- Closes the back of a desk robot and comes off by itself, so that helpers can reach the plugs and memory card.
- Heights are from the panel's lower edge, widths from its centre line.
- The opening is 257 mm wide between the side walls and 105 mm high up to the roof's underside.
- A switch unit, 156 mm wide and 30 high with 3 mm corners, sits in the top middle from 74.5 to 104.5 mm up. It stays on the robot when the panel comes off.
- Four screw pads are glued into the panel. Their spigots are 10 mm across and 5 long, 116 mm either side of centre, at heights of 14 and 91 mm. They carry the screws' clamping force.
- White, light, used indoors and removed often.
- Yearly need: one.

The pads take the screws' force, which leaves the panel as a cover. A 5 mm foam board matches the spigots' length and is white as bought. It is cut flat with a sharp knife; a laser would melt the foam core and could set it alight.

To come off without catching, it needs play all round. I make it 256 x 104.5 mm, which leaves 0.5 mm at each side and at the top. The switch unit stays behind, so its place is a notch open at the top and not a closed window: 157 mm wide and 30.5 deep, again with 0.5 mm round the unit. A closed window would need a strip of board above the unit, where only 0.5 mm is free.

The four pad holes are 10.4 mm, a loose fit that leaves room for glue round the 10 mm spigots. Their centres lie 12 mm in from the side edges.

The part in build123d (millimetres):

```python
"""Rear panel. Screwed on round the switch unit; behind it lie the plugs and the memory card. y runs up from the desk, 10 mm below the panel's lower edge."""

from build123d import *

WIDTH, HEIGHT, FOAM = 267, 110, 5
SKIRT = 10  # the panel's lower edge above the desk
TOP = SKIRT + HEIGHT
CEILING = TOP - FOAM
INNER = WIDTH / 2 - FOAM
HOOD_PLAY = 0.5  # at the panel's sides and top, and round the switch unit
SPIGOT_D = 10
REAR_SCREW_X, REAR_SCREW_Z = 116, (24, 101)  # the rear panel comes off by itself
JOINT_PLAY = 0.4
SWITCH_W = 156
SWITCH_H = 30
SWITCH_Z = CEILING - HOOD_PLAY - SWITCH_H / 2
PLATE_R = 3
SIDES = (-1, 1)
REAR_SCREWS = [(way * REAR_SCREW_X, z) for way in SIDES for z in REAR_SCREW_Z]

with BuildPart() as panel:
    with BuildSketch():
        with Locations((0, SKIRT)):
            Rectangle(2 * (INNER - HOOD_PLAY), CEILING - HOOD_PLAY - SKIRT, align=(Align.CENTER, Align.MIN))
        with Locations((0, SWITCH_Z + SWITCH_H / 2)):
            RectangleRounded(SWITCH_W + 2 * HOOD_PLAY, 2 * (SWITCH_H + HOOD_PLAY), PLATE_R, mode=Mode.SUBTRACT)
        with Locations(REAR_SCREWS):
            Circle((SPIGOT_D + JOINT_PLAY) / 2, mode=Mode.SUBTRACT)
    extrude(amount=FOAM)

result = panel.part
```
